Main link of a 7 kg robot, shoulder to elbow; 400 yearly, chips and mist outside. Origin: shoulder axis, y left, z up the link. Elbow axis: z 455.

Shoulder: cheeks at y ±60. From the left comes a drive: flange 142 mm, body 116, seat y 36, twelve M5 on 132, 3 mm pin. Right: bearing 110×140×16. A stop dog needs a right-face pocket 8 wide, 14 deep, 40° long between end centres at radius 75.8, centred 100° from x towards z, M4 at both ends.

Elbow: barrel y ±57, radius 64, swinging 70° down to 200° over. Its output (66 mm, ending y 82, eight M8 on 42, seal 105) bolts to the left side. Its two bumpers, 30 mm across at y 74, end the swing against that side's front edge near z 350 and its rear edge near z 370.

A separate right cheek joins at y −46 above z 172: M8 at (x,z) (10,310), (−59,293), (8,195), (−58,195); 6 mm dowels (−38,184), (−12,184). A left cover joins at y 89 above z 347, seven M3.

Zeroing gauges need open slots 4 mm wide and deep: at z 0 in the front of the barrel's left face, and at z 455 in the rear of the fork's inner face.

Eleven lines climb inside. Peak torques: 400 N m shoulder, 178 elbow.

A hollow link with a barrel at one end and half a fork at the other is a casting. For 400 a year I sand cast it in A356 on its side, with one core for the hollow and one for the fork. The general wall is 6 mm.

The barrel is 118 mm wide, 1 mm clear of each cheek, with a radius of 83. The 144 mm drive bore leaves 9 mm of wall at its drafted end. Drive and bearing seats are finished in one set-up, so they share an axis.

The fork's gap is 116 mm and its floor lies at z 303, 152 mm below the elbow axis. The front edge is hollowed, so the forearm can fold down before it.

The upper front M8 points at the crotch. From the joint face its thread would break through, so it starts in a boss 11 mm high. A window in the right wall lets the cables cross into the cheek.

CAD program (CadQuery, mm):

```python
"""Upper arm."""

import math
import cadquery as cq

UPPER_ARM = 455
DRAFT = 0.03  # slope of cast walls
LEAD = 0.5  # lead-in chamfer
RING_GRIP = 0.03
SEAM = 0.5  # the shoulder bearing lies this far inside the barrel's end
PITCH = {3: 0.5, 4: 0.7, 5: 0.8, 6: 1, 8: 1.25, 10: 1.5, 12: 1, 20: 1.5}  # M12 and M20 are fine threads
CLEARANCE = {2.5: 2.9, 3: 3.4, 4: 4.5, 5: 5.5, 6: 6.6, 8: 9, 10: 11}
DOWEL, DOWEL_LENGTH = 6, 12
CLOCK_PIN = (3, 16)
CLOCK_DEPTH = 6
ZERO_MARK = 4


class Reducer:
    """Strain wave unit with its crossed roller bearing; the flange begins at z = 0, the output faces +z."""

    def __init__(self, d, flange, pcd, screws, screw, collar_end, output, length, out_pcd, out_screws, out_screw, neck):
        self.d, self.flange = d, flange
        self.pcd, self.screws, self.screw = pcd, screws, screw
        self.collar_end, self.output, self.length = collar_end, output, length
        self.out_pcd, self.out_screws, self.out_screw = out_pcd, out_screws, out_screw
        self.neck = neck  # diameter and end of the housing beyond the lip seal's land


SIZE_32 = Reducer(142, 14, 132, 12, 5, 26, 90, 50, 55, 8, 10, (112, 46))
SIZE_25 = Reducer(110, 12, 102, 12, 4, 22, 66, 40, 42, 8, 8, (86, 36))
J2_BEARING = (110, 140, 16)
SEAL_25 = (90, 105, 5)
J2_SEAT_Y = 42
J3_SEAT_Y = 42
J2_ADAPTER = (116, 6, 18, 2)
DOG_AT = 100
DOG_FOOT = (75.8, 40, 8, 10)
DOG_SUNK = 14
ARM_BARREL_R, ARM_BARREL, ARM_WALL, ARM_EDGE = 83, 59, 6, 8
ARM_OUTLINE = [(0, 0, ARM_BARREL_R - 0.5), (322, 208, -300), (522, 224, -500), (0, UPPER_ARM, 65.5), (530, 330, 601), (-268, 95, -200)]
ARM_WIDTHS = [(-100, 56), (0, 56), (100, 56), (150, 56), (175, 57), (207, 60), (245, 67), (280, 77), (305, 84), (327, 90), (363, 97), (400, 99), (455, 99), (540, 99)]
ARM_GAP, CROTCH_Z, ARM_SPLIT, ARM_CHEEK_Z, ARM_COVER_Y, ARM_COVER_Z = 58, 303, 46, 172, 89, 347
ARM_BOLTS, ARM_NOTCH = [(10, 310), (-59, 293), (8, 195), (-58, 195)], 20  # x, z
ARM_BOSS = (16, 11)  # the first bolt points at the crotch's wall, so its thread lies in a boss that stands in a recess of the cheek: diameter, height
ARM_SCREWS = [(56, 467), (-5, 512), (-56, 467), (48, 413), (-61, 413), (33, 366), (-62, 366)]
ARM_DOWELS = [(-38, 184), (-12, 184)]
ARM_WINDOW = (-25, 256, 44, 72)
HEAD_FLOOR = 70
TUNNEL_Z = (214, 374)
J3_WEB = 6
LEFT_POCKET = (-16, 376, 80, 40)
CROTCH_BEVEL = (15, 0.15)  # the crotch flares toward the front, to clear the elbow's neck: from x, slope
ELBOW_BARREL_R = 64
X, Y = cq.Vector(1, 0, 0), cq.Vector(0, 1, 0)
J2_SEAT = cq.Plane((0, J2_SEAT_Y, 0), X, Y)
J3_OUT = cq.Plane((0, J3_SEAT_Y, UPPER_ARM), X, Y)
DOG_SOLE = DOG_SUNK - ARM_BARREL  # y of the dog pocket's floor
FAR = 600


def polar(r, angle):
    return r * math.cos(math.radians(angle)), r * math.sin(math.radians(angle))


def circle(plane, z, pcd, count, start=None):
    start = 180 / count if start is None else start
    return [plane.toWorldCoords((*polar(pcd / 2, start + k * 360 / count), z)) for k in range(count)]


def corners(width, height, u=0, v=0):
    return [(u + a * width / 2, v + b * height / 2) for a, b in ((1, 1), (-1, 1), (-1, -1), (1, -1))]


def oblong(u, v, width, height, r):
    """The circles of a rectangle with round corners."""
    return [(*p, r) for p in corners(width - 2 * r, height - 2 * r, u, v)]


def on_y(y, points):
    return [cq.Vector(x, y, z) for x, z in points]


def slab(x=(-FAR, FAR), y=(-FAR, FAR), z=(-FAR, FAR)):
    return cq.Workplane().box(x[1] - x[0], y[1] - y[0], z[1] - z[0], centered=False).translate((x[0], y[0], z[0]))


def spun(profile):
    """A solid of revolution about z through points (r, z)."""
    points = [p for p, q in zip(profile, profile[1:] + profile[:1]) if math.dist(p, q) > 1e-6]
    return cq.Workplane("XZ").polyline(points).close().revolve(360, (0, 0), (0, 1)).val()


def post(x, z, d, start, end):
    """A cylinder along y."""
    return cq.Workplane("XZ", origin=(x, start, z)).circle(d / 2).extrude(start - end)


def outline(plane, circles, inset=0.0):
    """Circles (u, v, r) joined by their tangents, anticlockwise; a negative radius is a hollow."""
    rounds, lines = [(u, v, r - inset) for u, v, r in circles], []
    for (ua, va, ra), (ub, vb, rb) in zip(rounds, rounds[1:] + rounds[:1]):
        normal = math.atan2(vb - va, ub - ua) - math.acos((ra - rb) / math.hypot(ub - ua, vb - va))
        c, s = math.cos(normal), math.sin(normal)
        lines.append(((ua + ra * c, va + ra * s), (ub + rb * c, vb + rb * s)))
    path = plane.moveTo(*lines[0][0])
    for (_, b), (c, _) in zip(lines, lines[1:] + lines[:1]):
        path = path.lineTo(*b).tangentArcPoint(c, relative=False)
    return path.close()


def prism(circles, start, end, inset=0.0, taper=0.0):
    """An outline (x, z) drawn along y; taper narrows it toward the end."""
    first = outline(cq.Workplane("XZ", origin=(0, start, 0)), circles, inset)
    if taper:
        last = outline(cq.Workplane("XZ", origin=(0, end, 0)), circles, inset + taper * abs(end - start))
        return cq.Workplane(obj=cq.Solid.makeLoft([first.val(), last.val()], True))
    return first.extrude(start - end)


def barrel(r, half, slope=DRAFT):
    """A joint's barrel about y, drafted from its middle."""
    profile = [(0, -half), (r - slope * half, -half), (r, 0), (r - slope * half, half), (0, half)]
    return cq.Workplane("XY").polyline(profile).close().revolve(360, (0, 0), (0, 1))


def drilling(d, depth, kind):
    """Diameter and depth of the drill that a hole takes."""
    if kind == "tap":
        return round(d - PITCH[d] + 0.01, 1), depth + 2 * PITCH[d]
    return (d - 0.2, depth + 1) if kind == "ream" else (d, depth)


def holes(at, out, d, depth, kind="drill", counterbore=()):
    """at: points where the screw's head bears, or the mouths; out: the way the tool comes from; depth: of the full size.

    kind: drill, tap or ream; counterbore: diameter, height above the points.
    """
    (drill, deep), (wide, high), r = drilling(d, depth, kind), counterbore or (d, 0), d / 2
    point = drill / 2 * math.tan(math.radians(20))
    shape = spun([(0, high), (wide / 2, high), (wide / 2, 0), (r, 0), (r, -depth), (drill / 2, -depth), (drill / 2, -deep), (0, -deep - point)])
    return [shape.moved(cq.Location(cq.Plane(p, X, out))) for p in at]


def tapped(at, out, screw, depth):
    return holes(at, out, screw, depth, "tap")


def bore(at, out, steps):
    """steps: diameter, depth from the mouth, lead-in chamfer."""
    profile, top = [(0, 0)], 0
    for d, depth, lead in steps:
        profile += [(d / 2 + lead, -top), (d / 2, -top - lead), (d / 2, -depth)]
        top = depth
    return spun(profile + [(0, -top)]).moved(cq.Location(cq.Plane(at, X, out)))


def notch(at, way, out, width, height, length):
    """An open slot, here for the zeroing gauges: at, the middle of its floor; way, where it runs out."""
    return cq.Workplane(cq.Plane(at, way, out)).center(length / 2, 0).slot2D(length + width, width).extrude(height).val()


def output_seat(plane, unit, mouth, seal):
    """The pocket that takes a reducer's output: room for the screw heads, the lip seal's seat and the pilot. mouth: along the plane's z."""
    return bore(plane.toWorldCoords((0, 0, mouth)), -plane.zDir, [
        (unit.d + 4, unit.flange + unit.screw + 1 - mouth, LEAD),
        (seal[1], unit.collar_end + 1 - mouth, LEAD),
        (unit.neck[0] + 1, unit.neck[1] + 1 - mouth, LEAD),
        (unit.output, unit.length - mouth, LEAD),
    ])


def drive_seat(plane, unit, adapter, mouth):
    """The bore that takes a cartridge of motor, adapter and reducer."""
    seat = mouth + adapter[1]
    return [
        bore(plane.toWorldCoords((0, 0, mouth)), plane.zDir, [(unit.d + 2, seat, LEAD), (adapter[0], seat + 17, LEAD)]),
        *tapped(circle(plane, -adapter[1], unit.pcd, unit.screws), plane.zDir, unit.screw, 2.3 * unit.screw),
        # Between two of a reducer's flange screws
        *holes(circle(plane, -adapter[1], unit.pcd, 1, 0), plane.zDir, CLOCK_PIN[0], CLOCK_DEPTH + 0.5, "ream"),
    ]


def bearing_seat(at, bearing, shoulder):
    return bore(at, -Y, [(bearing[1] - RING_GRIP, bearing[2] + SEAM, LEAD), (bearing[1] - 10, bearing[2] + shoulder, 0)])


DOG_SCREWS = [polar(DOG_FOOT[0], DOG_AT + way * DOG_FOOT[1] / 2) for way in (1, -1)]
ARM_FEATURES = [
    *drive_seat(J2_SEAT, SIZE_32, J2_ADAPTER, ARM_BARREL - J2_SEAT_Y),
    bearing_seat(cq.Vector(0, -ARM_BARREL, 0), J2_BEARING, 8),
    notch(cq.Vector(ARM_BARREL_R - 2.5, ARM_BARREL - ZERO_MARK, 0), X, Y, ZERO_MARK, ZERO_MARK, 4),
    *tapped(on_y(-ARM_SPLIT - ARM_BOSS[1], ARM_BOLTS[:1]), -Y, 8, 13),
    *tapped(on_y(-ARM_SPLIT, ARM_BOLTS[1:]), -Y, 8, 13),
    *holes(on_y(-ARM_SPLIT, ARM_DOWELS), -Y, DOWEL, DOWEL_LENGTH / 2 + 0.5, "ream"),
    output_seat(J3_OUT, SIZE_25, ARM_GAP - J3_SEAT_Y, SEAL_25),
    *holes(circle(J3_OUT, SIZE_25.length + J3_WEB, SIZE_25.out_pcd, SIZE_25.out_screws), Y, CLEARANCE[SIZE_25.out_screw], J3_WEB, counterbore=(14, 2)),
    *tapped(on_y(ARM_COVER_Y, ARM_SCREWS), Y, 3, 7.5),
    notch(cq.Vector(2.5 - ELBOW_BARREL_R, ARM_GAP + ZERO_MARK, UPPER_ARM), -X, -Y, ZERO_MARK, ZERO_MARK, 5),
    *tapped(on_y(DOG_SOLE, DOG_SCREWS), -Y, 4, 10.5),
]


def arm_body(wall=0.0):
    low, high = ARM_WIDTHS[0][0], ARM_WIDTHS[-1][0]
    return (
        cq.Workplane("YZ", origin=(-150, 0, 0))
        .spline([(wall - w, z) for z, w in ARM_WIDTHS])
        .lineTo(10, high)
        .lineTo(10, low)
        .close()
        .extrude(300)
        .intersect(prism(ARM_OUTLINE, 0, -110, wall, DRAFT))
        .edges()
        .filter(lambda e: e.BoundingBox().ymax < -40)
        .fillet(ARM_EDGE - wall / 2)
        .mirror("XZ", union=True)
    )


def crotch_bevel(grow=0.0):
    (start, slope), lead, length = CROTCH_BEVEL, 10, 60
    r = ARM_GAP + grow
    return (
        cq.Workplane("XZ", origin=(start - lead, 0, CROTCH_Z + ARM_GAP - 1))
        .polyline([(0, 0), (0, r - slope * lead), (lead + length, r + slope * length), (lead + length, 0)])
        .close()
        .revolve(360, (0, 0), (1, 0))
    )


def arm_gap(grow=0.0):
    r, bottom = ARM_GAP + grow, CROTCH_Z + ARM_GAP
    return cq.Workplane("YZ", origin=(-150, 0, (bottom + FAR) / 2)).slot2D(FAR - bottom + 2 * r, 2 * r, 90).extrude(300)


def arm_bosses():
    d = ARM_NOTCH + 8
    return (
        cq.Workplane("XZ", origin=(0, -112, 0))
        .pushPoints([(x + math.copysign(15, x), z) for x, z in ARM_BOLTS])
        .slot2D(30 + d, d)
        .extrude(-(112 + 19 - ARM_SPLIT))
    )


def arm_hollow():
    """The even-walled inside of the arm, between the barrel and the heads."""
    return (
        arm_body(ARM_WALL)
        .intersect(slab(z=(20, TUNNEL_Z[1])))
        .cut(arm_gap(ARM_WALL))
        .cut(crotch_bevel(ARM_WALL))
        .cut(arm_bosses())
        .cut(slab(y=(ARM_COVER_Y - ARM_WALL, FAR)))
        .cut(slab(y=(-FAR, ARM_WALL - ARM_COVER_Y)))
    )


def arm_room():
    left, right = J2_SEAT_Y - J2_ADAPTER[1] - 16, -ARM_BARREL + J2_BEARING[2] + 7
    return (
        arm_hollow()
        .cut(slab(y=(-FAR, 8 - ARM_SPLIT), z=(ARM_CHEEK_Z - ARM_WALL, FAR)))
        .cut(slab(y=(-FAR, 14 - ARM_SPLIT), z=(ARM_CHEEK_Z - ARM_WALL + 2, TUNNEL_Z[0] - 8)))
        .cut(post(0, 0, 2 * ARM_BARREL_R, left, left + 60))
        .cut(post(0, 0, 2 * ARM_BARREL_R, right, right - 60))
        .union(post(0, 0, 2 * (ARM_BARREL_R - 9), right, left))
        .union(prism(oblong(*ARM_WINDOW, 10), -ARM_SPLIT - 20, -20))
        .union(prism(oblong(*LEFT_POCKET, 10), HEAD_FLOOR, 112, taper=-DRAFT))
    )


def dog_groove():
    """The arc along the sole of the dog's foot."""
    r, degrees, width, _ = DOG_FOOT
    inner, outer = ([polar(radius, DOG_AT + k * degrees / 2) for k in (-1, 0, 1)] for radius in (r - width / 2, r + width / 2))
    return (
        cq.Workplane("XZ", origin=(0, DOG_SOLE, 0))
        .moveTo(*inner[0])
        .threePointArc(inner[1], inner[2])
        .tangentArcPoint(outer[2], relative=False)
        .threePointArc(outer[1], outer[0])
        .tangentArcPoint(inner[0], relative=False)
        .close()
        .extrude(DOG_SUNK)
    )


arm = (
    arm_body()
    .union(barrel(ARM_BARREL_R, ARM_BARREL))
    .cut(slab(y=(-FAR, -ARM_SPLIT), z=(ARM_CHEEK_Z, FAR)))
    .cut(slab(y=(ARM_COVER_Y, FAR), z=(ARM_COVER_Z, FAR)))
    .cut(arm_gap())
    .cut(crotch_bevel())
    .union(post(*ARM_BOLTS[0], ARM_BOSS[0], -ARM_SPLIT, -ARM_SPLIT - ARM_BOSS[1]))
    .cut(arm_room())
    .cut(dog_groove())
    .cut(cq.Workplane().newObject(ARM_FEATURES))
)

result = arm
```
